A mower's small front wheels have a two-part hub that clamps a rubber tyre and holds two ball bearings. This is one half, and both halves must be the same part. Datum: the wheel's mid-plane on its axis, z outward.
- Bearing: 12 × 28 × 8 mm, at z 11.5 to 19.5, held from inside by a collar on the axle
- Tyre: 66 mm bore, stretched on, 39 mm wide at the bore; its sides are recessed to 73.2 mm diameter beyond z 19.5
- Wheel width 44 mm
- Screws: countersunk, thread-forming, 3.5 × 35 mm, four to a wheel
- Fork's inner face at z 36; the 12 mm axle is bare between bearing and fork, and long grass winds round it
- Load per wheel 40 N, knocks to 150 N
- Mud, water, fertiliser
- Two wheels per mower, so 12,000 pieces a year

Making both halves alike decides the screw pattern. Four pillars stand on a 25.5 mm radius: two have countersunk clearance holes and two have pilot holes. Turn one half by 90° and each screw finds a thread, two from either side, with no nuts to rust.

I mould it in PBT with 30% glass, which is stiff enough to hold a bearing and hardly swells. Moulding alone doesn't hold the seat closely enough, so it is bored afterwards to 27.92 mm, a press fit of 0.08 mm. In glass-filled nylon the fit wouldn't last in the wet: soaked, the seat would grow by about 0.3% or more, which is at least 0.08 mm on 28 mm, and the outer ring, which turns with the wheel, would then creep and wear its seat. The PBT grows by less than 0.1%, or 0.03 mm, and so keeps about 0.05 mm of the grip. A shoulder outside the seat touches only the bearing's outer ring. With 150 N shared by two bearings, the pressure on the seat is 75 / (28 × 8) = 0.3 MPa.

The barrel is 68 mm across where the tyre's bore is 66 mm, so the rubber grips by stretch, and a 73 mm flange keeps it from walking off. A thin collar runs out to z 34. It turns with the wheel and covers the axle to within 2 mm of the fork, which leaves grass little to wind on.

The part in OpenSCAD (millimetres):

```openscad
// Castor disc. Half of a castor's hub; two, a quarter turn apart, close over the tyre and the bearings.

$fn = 180;
eps = 0.01;

STEEP = 0.7;
PLASTIC_GRIP = 0.08;  // for PBT-GF30; nylon would swell in the wet and lose it
SMALL_BEARING = [12, 28, 8];  // 6001-2RS
CASTOR_W = 44;
CASTOR_SCREW_R = 25.5;
CASTOR_SEAT = 19.5;
CASTOR_BARREL = 34;
CASTOR_HUB = 34;

function xy(p) = [p[0], p[1]];
function unit(v) = v / norm(v);
function lean(height, draft) = height * tan(draft);

// The arc that rounds corner p between its two neighbours.
function fillet(before, p, after, radius, steps = 12) =
    let (
        a = unit(before - p),
        b = unit(after - p),
        half = acos(a * b) / 2,
        centre = p + unit(a + b) * radius / sin(half),
        first = p + a * radius / tan(half) - centre,
        start = atan2(first[1], first[0]),
        sweep = -sign(cross(a, b)) * (180 - 2 * half)
    )
    [for (i = [0 : steps])
        let (angle = start + sweep * i / steps)
        centre + radius * [cos(angle), sin(angle)]];

// A closed outline through corners [x, y] or [x, y, radius].
function outline(points) =
    let (n = len(points))
    [for (k = [0 : n - 1])
        let (p = points[k])
        each len(p) == 3
            ? fillet(xy(points[(k + n - 1) % n]), xy(p), xy(points[(k + 1) % n]), p[2])
            : [p]];

// A profile of [radius, z] revolved about z.
module turned(profile) {
    rotate_extrude()
        polygon(outline(profile));
}

// Round boss or hole along z: d across at the tip, wider at the root by the draft.
module peg(d, tip, root, draft = 0) {
    wide = d / 2 + lean(abs(root - tip), draft);
    translate([0, 0, min(tip, root)])
        cylinder(h = abs(root - tip),
                 r1 = tip < root ? d / 2 : wide,
                 r2 = tip < root ? wide : d / 2);
}

// Cored hole for a screw, open at the bottom: d across half way down.
module pilot(d, bottom, mouth) {
    peg(d - lean(abs(mouth - bottom), STEEP), bottom, mouth - eps, STEEP);
}

module around(radius, count, start = 0) {
    for (k = [0 : count - 1])
        rotate([0, 0, start + k * 360 / count])
            translate([radius, 0, 0])
                children();
}

DISC_SEAT = (SMALL_BEARING[1] - PLASTIC_GRIP) / 2;
DISC_MOUTH = CASTOR_SEAT - SMALL_BEARING[2];

module countersink(d) {
    turned([[0, 1], [d, 1], [d, 0], [d / 2, -d / 2], [0, -d / 2]]);
}

face = CASTOR_W / 2;
r = CASTOR_BARREL;

difference() {
    union() {
        turned([
            [r - 2, 0],
            [r - 0.3, 0],
            [r, CASTOR_SEAT],
            [r + 2.5, CASTOR_SEAT],
            [r + 2.4, face, 0.8],
            [14, face, 1],
            [13.7, CASTOR_HUB],
            [12.2, CASTOR_HUB],
            [12, CASTOR_SEAT],
            [DISC_SEAT, CASTOR_SEAT],
            [DISC_SEAT, DISC_MOUTH + 0.4],
            [DISC_SEAT + 0.4, DISC_MOUTH],
            [DISC_SEAT + 2.4, DISC_MOUTH],
            [DISC_SEAT + 2.6, CASTOR_SEAT, 0.6],
            [r - 2.4, CASTOR_SEAT, 0.6]
        ]);
        around(CASTOR_SCREW_R, 4)
            peg(7, 0, CASTOR_SEAT + 1, STEEP);
    }
    around(CASTOR_SCREW_R, 2)
        peg(3.7, face, -eps, STEEP);
    around(CASTOR_SCREW_R, 2, 90)
        pilot(2.8, CASTOR_SEAT, 0);
    around(CASTOR_SCREW_R, 2)
        translate([0, 0, face])
            countersink(3.5);
}
```
